- Job: carry dishes between the right side of a sink bottom grid and the ring round its drain, on two lines that the ring interrupts. Turned by 180°, it also serves the opposite quarter.
- Datum: the ring's centre. The lines are at y = 14.75 and 44.25 mm.
- The ring is of 5 mm wire with a centre-line radius of 64.5 mm. Its inside must stay free for the strainer, and no cut end may face it.
- Lower wires cross underneath at x = 73, 131 and 189 mm, their tops level with the ring's.
- The outer ends are welded on a 5 mm rail, centre line x = 226.5 mm, outer edge 229 mm, its top 2.95 mm lower.
- Moment: up to 900 N·mm.
- Hot, wet, greasy. 100,000 a year.

Joining the two lines into a hairpin leaves no cut end at the drain. The difficulty is where its closed end meets the ring. Both arms lie to one side of the ring's centre, so a closed end square to them would touch the ring only near one corner.

I slant it by 20°. It then lies tangent to the ring's centre line at y = 22 mm, between the two arms, with 22 mm of straight wire along the curve for the weld. Its inner edge is 63 mm from the centre and the ring's is 62 mm, so it doesn't narrow the opening.

The ring and the lower wires are level, so the arms run straight to 1.5 mm past the last crossing. There they slope down 2.95 mm to the rail, and they end 0.5 mm inside its edge with 0.5 mm chamfers. That is the drawn step; it is bent to 2.4 mm, because the welded crossings sink.

The part is CNC bent from 3 mm cold-drawn 304 stainless, with centre-line radii of 4.5 mm. It sees 340 MPa, against a yield of 600 MPa.

The part in FreeCAD (millimetres):

```python
"""Side U-wire A. Rear right and front left."""

from math import cos, radians, sin, tan

import FreeCAD as App
import Part
from FreeCAD import Vector

WIRE_D = 3  # mesh
BEND_R = 4.5  # every bend of the mesh
OVERHANG = 2  # of a wire's end past the middle of its rail: over the whole weld, inside the rail's edge
END_CHAMFER = 0.5  # against snags; the maker trims and smooths the ends after welding
KNEE = 1.5  # past its last crossing a wire leaves its layer by a bend, in place of a long bow
BITE = 0.05  # the laps are drawn as the electrodes clamp them, before they sink
LENGTH = 453
CENTRE_GAP = 30  # between the arms of the front and rear U-wires
CROSS_PITCH = 58
LONG_PITCH = 29.5
NOSE_SLANT = 20  # closed end of a side U-wire
RING_R = 64.5
CLAMPED_STEP = WIRE_D - BITE  # between the upper and lower wires' centre lines, as drawn
RAIL_X = LENGTH / 2
LEG_X = CENTRE_GAP / 2 + 3 * CROSS_PITCH
NEAR_ARM, FAR_ARM = 0.5 * LONG_PITCH, 1.5 * LONG_PITCH  # of a side U-wire, from the ring's centre


def tail(side, step, y=0):
    """Past the leg wire, an upper wire slopes down onto the right (1) or left (-1) rail."""
    knee = LEG_X + KNEE
    drop = step * (1 + OVERHANG / (RAIL_X - knee))
    return [Vector(side * knee, y, 0), Vector(side * (RAIL_X + OVERHANG), y, -drop)]


def side_u_path(hand, step=CLAMPED_STEP):
    """From the right rail to a tangent of the ring and back, about the ring's centre."""
    slant = radians(NOSE_SLANT)
    nose = [Vector((RING_R - y * sin(slant)) / cos(slant), hand * y, 0) for y in (NEAR_ARM, FAR_ARM)]
    return tail(1, step, hand * NEAR_ARM)[::-1] + nose + tail(1, step, hand * FAR_ARM)


def bent_path(points, radius):
    """Straight runs between the points, joined by tangent arcs."""
    edges = []
    start = points[0]
    for before, corner, after in zip(points, points[1:], points[2:]):
        u = (before - corner).normalize()
        v = (after - corner).normalize()
        half = u.getAngle(v) / 2
        setback = radius / tan(half)
        arc_start = corner + u * setback
        arc_end = corner + v * setback
        arc_middle = corner + (u + v).normalize() * (radius / sin(half) - radius)
        edges.append(Part.LineSegment(start, arc_start).toShape())
        edges.append(Part.Arc(arc_start, arc_middle, arc_end).toShape())
        start = arc_end
    edges.append(Part.LineSegment(start, points[-1]).toShape())
    return Part.Wire(edges)


corners = side_u_path(1)
d = WIRE_D

path = bent_path(corners, BEND_R)
profile = Part.Wire(Part.makeCircle(d / 2, corners[0], corners[1] - corners[0]))
wire = path.makePipeShell([profile], True, False)
end_edges = [edge for face in wire.Faces if isinstance(face.Surface, Part.Plane) for edge in face.Edges]
wire = wire.makeChamfer(END_CHAMFER, end_edges)

result = wire
Part.show(result)
```
